Under each corner of a stool's removable seat, a support passes the sitter's weight to two rails and braces the corner between them. This hand serves two corners of each stool: 1,200 a year.

Distances are taken from the two rails' inner faces, in the plane of the seat board's underside:

- The rails meet at about 90°. Relative to square with the board, the side rail leans in over the support by 4° and the end rail leans away by 3.9°.
- The side rail is 22 mm thick, the end rail 25 mm. Both reach at least 22 mm below the board, and the support must not hang below either rail where it meets it.
- An M5 screw comes up into the board 38 mm from each rail. It needs room to shift while the seat is centred.
- Folded cover cloth, up to 3 mm thick, lies under the board within 25 mm of the rails. The board itself must sit on the support, with no cloth between.
- Load: 650 N downward, with the sitter at one end.

A 20 mm thick piece of acacia set diagonally across the corner stays above the underside of each rail where it meets it. It is 45 mm wide, with the grain along the diagonal, and its two ends are mitred to the different leans of the rails. That is why it is handed.

Each end gives about 1,080 mm² of glue face, so 650 N means 650 / 2,160 = 0.3 MPa. A 4 mm screw, square to each rail, clamps the joint while the glue sets and backs it up. A notch in the block's inner side lets the head sit 27 mm from the rail. A 45 mm screw then bites 18 mm and stops 4 mm short of the side rail's outer face.

The top is rebated 3 mm within 30 mm of the rails to clear the folded cloth. What remains is a raised pad of roughly 30 x 30 mm for the board. The seat screw's hole is 6.5 mm, which lets an M5 screw move 0.75 mm each way.

The block is sawn, routed and drilled.

The model, in CadQuery:

```python
"""Right block.

The origin is the corner where the rails' inner faces meet, at half the block's thickness: 10 mm below the board's underside.
x runs along the grain, y from the block toward that corner, and z up to the board.
"""

from math import degrees, radians, sin, sqrt
import cadquery as cq

LENGTH, WIDTH, HEIGHT = 425, 340, 440  # over the frame's top corners
SPLAY, LEAN = 3, 4  # degrees: the legs' outer edges lengthwise, the side frames crosswise
STOCK, END_T = 22, 25  # thickness of the side frames, and of the end rails
SADDLE_R = 1250
BLOCK_W, BLOCK_T, BLOCK_REACH = 45, 20, 80  # reach: from the frame's corner to the block's long face
REBATE_W, REBATE_DEPTH = 30, 3  # room for the cover's hem and pleats, so that the bare board lies on the block
BLOCK_SCREW_AT, BLOCK_GRIP, HEAD_ROOM, HEAD_ROOM_R = 73, 27, 13, 8  # along the rail, through the block, the notch beside the head
SCREW_HEAD = 8
CLEAR_D = 4.5
SEAT_SCREW_AT, SEAT_SCREW_HOLE = (150, -112), 6.5  # along the board and across it; the hole leaves room to centre the seat
BOARD_T = 12
BOARD_DROP = 4

X, Y, Z = (1, 0, 0), (0, 1, 0), (0, 0, 1)


def pos(x, y, z=0):
    """A shift."""
    return cq.Location((x, y, z))


def rot(axis, angle):
    """A turn about an axis through the origin, in degrees."""
    return cq.Location((0, 0, 0), axis, angle)


def rise(x, radius):
    """Height of an arc above its lowest point."""
    return radius - sqrt(radius**2 - x**2)


def meet(a, b, c):
    """The point that three planes share."""
    ab, bc, ca = a.zDir.cross(b.zDir), b.zDir.cross(c.zDir), c.zDir.cross(a.zDir)
    total = bc * a.origin.dot(a.zDir) + ca * b.origin.dot(b.zDir) + ab * c.origin.dot(c.zDir)
    return total * (1 / a.zDir.dot(bc))


def seen_from(origin, place):
    """A place as a plane in the coordinates of the piece that stands at origin."""
    return cq.Plane(origin.inverse * place)


def under(along, y, depth):
    """A place on the curved seat, depth below the board's top; its z points down and out."""
    return pos(0, 0, BOARD_R) * rot(Y, -degrees(along / BOARD_R)) * pos(0, y, -BOARD_R - depth) * rot(X, 180)


DIP = rise(LENGTH / 2, SADDLE_R)
FRAME = pos(0, -WIDTH / 2, HEIGHT) * rot(X, 90 - LEAN) * pos(0, 0, -STOCK / 2)
END = pos(LENGTH / 2, 0, HEIGHT - STOCK * sin(radians(LEAN))) * rot(Z, 90) * rot(X, 90 - SPLAY) * pos(0, 0, -END_T / 2)
RAIL_FACE, END_FACE = cq.Plane(FRAME * pos(0, 0, -STOCK / 2)), cq.Plane(END * pos(0, 0, -END_T / 2))  # the inner faces
SEAT = pos(0, 0, HEIGHT - DIP - BOARD_DROP)
BOARD_R = SADDLE_R + BOARD_DROP
BOARD_HOLE = under(*SEAT_SCREW_AT, BOARD_T)
BLOCK_MIDDLE = cq.Plane(SEAT * BOARD_HOLE * pos(0, 0, BLOCK_T / 2))
BLOCK = cq.Location(cq.Plane(meet(BLOCK_MIDDLE, RAIL_FACE, END_FACE), BLOCK_MIDDLE.xDir, BLOCK_MIDDLE.zDir * -1)) * rot(Z, -135)
BLOCK_SCREWS = [
    cq.Location(cq.Plane(
        cq.Vector((BLOCK * rot(Z, turn) * pos(0, -BLOCK_SCREW_AT)).toTuple()[0]).projectToPlane(face),
        face.xDir,
        face.zDir * -1,
    ))
    for turn, face in ((45, RAIL_FACE), (-45, END_FACE))
]  # where they enter the rails
BLOCK_HEADS = [seen_from(BLOCK, screw * pos(0, 0, BLOCK_GRIP)) for screw in BLOCK_SCREWS]
BLOCK_NOTCHES = [
    pos(head.origin.x, head.origin.y) * rot(Z, 225) * pos(*room)
    for head, room in zip(BLOCK_HEADS, ((0, -HEAD_ROOM), (-HEAD_ROOM, 0)))
]
BLOCK_PAD = rot(Z, 225) * pos(REBATE_W, REBATE_W)  # the corner of what the rebates leave
BLOCK_HOLE = SEAT * BOARD_HOLE * pos(0, 0, BLOCK_T)

block = (
    cq.Workplane("XY", origin=(0, BLOCK_W / 2 - BLOCK_REACH, 0))
    .rect(3 * BLOCK_REACH, BLOCK_W)
    .extrude(BLOCK_T / 2, both=True)
)

# notches beside the screw heads
square = cq.Workplane("XY").box(BLOCK_REACH, BLOCK_REACH, 2 * BLOCK_T, centered=(False, False, True))
notch = square.edges("|Z").fillet(HEAD_ROOM_R)
for place in BLOCK_NOTCHES:
    block = block.cut(notch.val().moved(place))

# rebates around the pad
rebate = (
    cq.Workplane("XY", origin=(0, BLOCK_W / 2 - BLOCK_REACH, BLOCK_T / 2))
    .rect(3 * BLOCK_REACH, BLOCK_W)
    .extrude(-REBATE_DEPTH)
    .cut(square.val().moved(BLOCK_PAD))
)
block = block.cut(rebate)

# ends that lie against the rails
for screw in BLOCK_SCREWS:
    inside = cq.Workplane(seen_from(BLOCK, screw)).rect(6 * BLOCK_REACH, 6 * BLOCK_REACH).extrude(6 * BLOCK_REACH)
    block = block.intersect(inside)

# countersunk screw holes, with a way in for the heads
screw_hole = (
    cq.Workplane("XZ")
    .polyline([
        (0, -BLOCK_REACH),
        (CLEAR_D / 2, -BLOCK_REACH),
        (CLEAR_D / 2, (CLEAR_D - SCREW_HEAD) / 2),
        (SCREW_HEAD / 2, 0),
        (SCREW_HEAD / 2, BLOCK_REACH),
        (0, BLOCK_REACH),
    ])
    .close()
    .revolve(360, (0, 0, 0), (0, 1, 0))
)
for head in BLOCK_HEADS:
    block = block.cut(screw_hole.val().moved(cq.Location(head)))

# hole for the seat's screw
seat_hole = cq.Workplane(seen_from(BLOCK, BLOCK_HOLE)).circle(SEAT_SCREW_HOLE / 2).extrude(BLOCK_REACH, both=True)
result = block.cut(seat_hole)
```
